A robot's face window is held by four small magnets, so that service staff can pull it off with a suction cup. Each magnet needs a holder fixed to the head; that is 800 holders a year.

The head is a moulded ball, exact only on its outside, which has a radius of 110 mm. Its wall is 3 mm thick on average, which puts its inner radius at 107 mm. The window fills an opening in it and has the same inner radius. On its inside the window carries four steel discs, 5 mm in diameter and 0.5 thick, each centred 4 mm in from the window's edge. The opening is 0.4 mm larger all round.

The magnets are 5 mm in diameter and 2 thick. Each must touch its disc with the window flush in the ball. The pull is only a few newtons, but it comes every time the window is removed, and the holder must stay put. The holder may not stop the window from seating.

The holder has to bridge from the head's curved inner wall to a point behind the window. It is tiny, curved on one side and needed 800 times a year, so I print it in nylon powder, many to a batch, with no tool.

It is a tab 14 mm wide, 22 long and up to 3.4 thick. About 14 mm of the length is bonded behind the head's wall, and 8 reaches into the opening, 4 of them beyond the magnet's centre. From 4 mm behind the magnet's centre, just short of the opening's edge, the bonded face drops to a 106 mm radius, which leaves 1 mm for a gap-filling glue. A glue line of 0.1 mm can't take up the scatter of the head's wall: where the wall is 3.3 mm thick, it puts the tab 0.2 mm too deep, and the window sinks with it. The 1 mm bed still has 0.7 mm of glue there. The tab thins to 1.2 mm at its far corners.

Round the magnet the face is flat, 106.4 mm from the ball's centre. With the 0.5 mm disc and its glue line, that brings the window's inside to 107 mm, flush with the head. The tab itself stays clear of the window.

The head's own window sets the holders' depth. Each holder, with its magnet in, is pressed through the opening into its bed of glue until it stands slightly proud. The window, its edge waxed so that stray glue can't hold it, then pushes the holders back, and a jig with suction cups keeps it flush with the head's outside until the glue has set. Each magnet clings to its disc meanwhile.

The magnet's pocket is 5.3 mm wide and 2 deep, so the magnet ends level with the flat face and has glue all round. Beneath it 1.4 mm of nylon remains.

The model, in FreeCAD:

```python
"""Visor lug. Bonded behind the edge of the head's opening; z runs out from the head's centre through its magnet."""

import FreeCAD as App
import Part
from FreeCAD import Vector

BOND = 0.1
BED = 1  # gap-filling glue behind the head's wall, takes up the wall's scatter
SHELL = 3
HEAD_R = 110
LUG, LUG_REACH, MAGNET, KEEPER = (14, 22, 3.4), 4, (5, 2), 0.5  # four magnets hold the visor, which a suction cup lifts out
LUG_TOP = HEAD_R - SHELL - BOND - KEEPER

width, length, thick = LUG
corner = Vector(-width / 2, -LUG_REACH, LUG_TOP - thick)
lug = Part.makeBox(width, length, thick, corner)
lug = lug.common(Part.makeSphere(HEAD_R - SHELL - BED, Vector(0, 0, 0), Vector(0, 1, 0)))
lug = lug.fuse(Part.makeBox(width, 2 * LUG_REACH, thick, corner))  # full height round the magnet, whose disc sets the depth
lug = lug.removeSplitter()
lug = lug.cut(Part.makeCylinder((MAGNET[0] + 3 * BOND) / 2, MAGNET[1], Vector(0, 0, LUG_TOP - MAGNET[1])))

result = lug
Part.show(result)
```
